- A middle link of a robot's finger or thumb, 22 mm from hinge to hinge. Each end meets a like joint: a 10 mm tongue between two cheeks, on a 2 mm pin with a knurl at one end, which cuts into one cheek.
- Each joint bends 80 degrees toward the palm and stops when straight.
- A 0.7 mm cord runs 4.25 mm to the palm side of the hinges, in a ceramic tube 2.5 mm outside and 12 mm long. It pulls with up to 25 N.
- A torsion spring round each pin opens the joint: 0.6 mm wire, coil 5 mm in mean diameter, about 5 mm long, legs 8 mm long.
- White, rounded, safe for children to touch.
- 120 a year.

Slots, bevels and a hinge at both ends would take many settings on a mill, and 120 a year don't repay a mould. I print it in white PETG with 0.1 mm layers.

It is printed lying on its side, with the pins' axis upright. The cord's pull and the finger's bending then run along the layers instead of peeling them apart. The tongue then starts 3 mm above the bed, and the upper cheek hangs over a 10.6 mm gap. Both halves of the tongue and that cheek need supports, whose marks are filed off so that the joint turns freely. The pin holes are drilled afterwards: 2 mm in the cheeks, where the pin holds, and 2.1 mm in the tongue, where it turns.

The body is 16 x 14 mm. Its square back is the stop for the straight finger. On the palm side each end is bevelled by 40 degrees, so two neighbours bend 80. The tongue has 0.3 mm of play on each side.

The four long edges are rounded by 1.5 mm. That alone would leave the outer edges of the ends, bevels and cheeks sharp, and a child's hand can meet them when the finger bends, so they have a radius of 0.5 mm. The square back keeps a strip 2.2 mm deep for the stop. The inner edges of the cheeks, the tongue and its slot are broken with the file that takes off the supports' marks.

A 5.4 mm slot splits the tongue for the spring's coil, and pockets of 5.4 x 1.2 mm, which reach 9 mm from each hinge into the body, take its legs. The cord's tube is glued into a 2.6 mm hole, so the cord never saws into the plastic.

CAD program (build123d, mm):

```python
"""Phalanx."""

import math
from build123d import *

STANDING = (Align.CENTER, Align.CENTER, Align.MIN)
HANGING = (Align.CENTER, Align.CENTER, Align.MAX)
DIGIT_W, DIGIT_T, PHALANX, TONGUE, KNUCKLE_R, DIGIT_PLAY = 16, 14, 22, 10, 4, 0.3
PIN_D, PIN_FREE = 2, 2.1  # hinge pin, and the holes in the cheeks; the hole in the tongue
CORD_AT = 4.25
GUIDE_HOLE = 2.6
SPRING_WIRE = 0.6
COIL_D = 5
SPRING_LEG = 8
SPRING_ROOM = 5.4
FLEX = 80
EDGE_R, ROOT_R = 0.5, 0.2  # outer edges; corners at the foot of the cheeks, within DIGIT_PLAY


def holes(plane, points, d, depth=200):
    """Holes from the plane down."""
    with Locations(plane), Locations(*points):
        Cylinder(d / 2, depth, align=HANGING, mode=Mode.SUBTRACT)


def level(z):
    return Plane.XY.offset(z)


def spring_slot(z):
    """A leg of the knuckle's spring bears on its back."""
    with Locations((0, -(COIL_D + SPRING_WIRE) / 2, z)):
        Box(SPRING_ROOM, 2 * SPRING_WIRE, 2 * SPRING_LEG + 2, align=(Align.CENTER, Align.MIN, Align.CENTER), mode=Mode.SUBTRACT)


def knuckle(z, side):
    """One end of a segment, hinged about x at z: cheeks at the far end (+1), a tongue at the near end (-1).
    The square back is the stop; the bevel on the palm side (+y) lets it bend."""
    bevel = DIGIT_T / 2 * math.tan(math.radians(FLEX / 2))
    end = z - side * 0.05
    with BuildSketch(Plane.YZ) as wedge:
        Polygon(*[(0, end), (DIGIT_T, end - 2 * side * bevel), (DIGIT_T, z + side * 9), (-DIGIT_T, z + side * 9), (-DIGIT_T, end)][::side], align=None)
        if side > 0:  # leaves the cheeks
            with Locations((0, z)):
                Circle(KNUCKLE_R, mode=Mode.SUBTRACT)
            fillet([v for v in wedge.vertices() if abs(math.hypot(v.X, v.Y - z) - KNUCKLE_R) < 0.01 and v.Y < z - 0.01], ROOT_R)
    extrude(wedge.sketch, amount=DIGIT_W, both=True, mode=Mode.SUBTRACT)
    with Locations(Plane.YZ), Locations((0, z)):
        if side > 0:
            Cylinder(KNUCKLE_R + DIGIT_PLAY, TONGUE + 2 * DIGIT_PLAY, mode=Mode.SUBTRACT)
            Cylinder(PIN_D / 2, DIGIT_W, mode=Mode.SUBTRACT)
        else:
            with Locations((0, 0, TONGUE / 2), (0, 0, -TONGUE / 2 - DIGIT_W)):
                Cylinder(KNUCKLE_R + DIGIT_PLAY, DIGIT_W, align=STANDING, mode=Mode.SUBTRACT)
            Cylinder(KNUCKLE_R, TONGUE)
            Cylinder(KNUCKLE_R + DIGIT_PLAY, SPRING_ROOM, mode=Mode.SUBTRACT)
            Cylinder(PIN_FREE / 2, DIGIT_W, mode=Mode.SUBTRACT)
    spring_slot(z)


with BuildPart() as phalanx:
    with BuildSketch():
        RectangleRounded(DIGIT_W, DIGIT_T, 1.5)
    extrude(amount=PHALANX + DIGIT_T / 2)  # the cheeks are cut from what stands over
    knuckle(0, -1)
    knuckle(PHALANX, 1)
    holes(level(PHALANX), [(0, CORD_AT)], GUIDE_HOLE)
    outer = [e for e in phalanx.edges() - phalanx.edges().filter_by(Axis.Z) if abs(e.center().X) > DIGIT_W / 2 - 1 or abs(e.center().Y) > DIGIT_T / 2 - 1]
    fillet([e for e in outer if math.hypot(e.center().Y, e.center().Z - PHALANX) > PIN_D], EDGE_R)  # all but the pin's holes

result = phalanx.part
```
